The drive unit of a small tug turns on a vertical post that hangs from a flat steel plate. I need the piece that joins post to plate, 300 a year.

The post is hardened and ground, 25 mm in diameter. Its upper end is a ground spigot of 22.04 mm, and the shoulder below the spigot must sit 26 mm under the plate. The spigot runs on 4 mm into a clearance hole in the plate. The plate is 5 mm thick and has four countersunk holes for M6 × 16 screws on a 51 mm circle.

The wheels pull with 350 N at the floor, 208 mm below the shoulder, in any direction. The post carries no vertical load. Lifting discs turn 34 mm to either side of the post's axis, so stay inside that. The post must stand square to the plate.

The load is a moment: 350 × 208 = 73 N m. What resists it is the length of the seat, so the bore runs the full 26 mm between the shoulder and the plate, with a 38 mm hub round it. Reamed to 22 mm, it grips the spigot with 0.04 mm of interference.

At the plate the hub widens to a flange of 64 mm, which leaves 2 mm to the lifting discs. There the moment is 350 × 234 = 82 N m. Tilting about the flange's edge, the two far screws sit 50 mm away and take about 820 N each. The flange is 8 mm thick and tapped right through, so each M6 screw has 8 mm of thread.

The part is round with simple steps, so it is turned from a sawn slug of free-cutting steel. The bore is reamed in the same chucking as the face that meets the plate, so the post stands square. The finish is blackening, which hardly changes the seat.

CAD program (build123d, mm):

```python
"""Post flange."""

import math
from build123d import *

POST_SPIGOT = 22
FLANGE_D, FLANGE_T, FLANGE_HUB, FLANGE_H, FLANGE_PCD = 64, 8, 38, 26, 51
FOOT = (Align.CENTER, Align.CENTER, Align.MIN)
CUT = Mode.SUBTRACT
Z = Vector(0, 0, 1)


def round_bar(d, z0, z1, mode=Mode.ADD):
    """A cylinder on the z axis."""
    with Locations((0, 0, z0)):
        Cylinder(d / 2, z1 - z0, align=FOOT, mode=mode)


def pegs(d, starts, way, length, mode=Mode.ADD):
    """Cylinders from each start along one way."""
    with Locations(*[Plane(origin=start, z_dir=way) for start in starts]):
        Cylinder(d / 2, length, align=FOOT, mode=mode)


def holes(d, starts, way, depth):
    """Holes from each start along one way."""
    pegs(d, starts, way, depth, CUT)


def rims(part, *pairs):
    """The round edges about z with these (diameter, z)."""
    return [e for e in part.edges().filter_by(GeomType.CIRCLE) for d, z in pairs if abs(e.radius - d / 2) < 1e-3 and (e.arc_center - Z * z).length < 1e-3]


def polar(r, angle):
    return Vector(r * math.cos(math.radians(angle)), r * math.sin(math.radians(angle)))


FLANGE_SCREWS = [polar(FLANGE_PCD / 2, 45 + 90 * k) for k in range(4)]

with BuildPart() as p:
    round_bar(FLANGE_HUB, 0, FLANGE_H)
    round_bar(FLANGE_D, FLANGE_H - FLANGE_T, FLANGE_H)
    round_bar(POST_SPIGOT, 0, FLANGE_H, CUT)
    chamfer(rims(p, (FLANGE_HUB, 0), (POST_SPIGOT, 0), (FLANGE_D, FLANGE_H - FLANGE_T), (FLANGE_D, FLANGE_H)), 0.8)
    holes(6, FLANGE_SCREWS, Z, FLANGE_H)

result = p.part
```
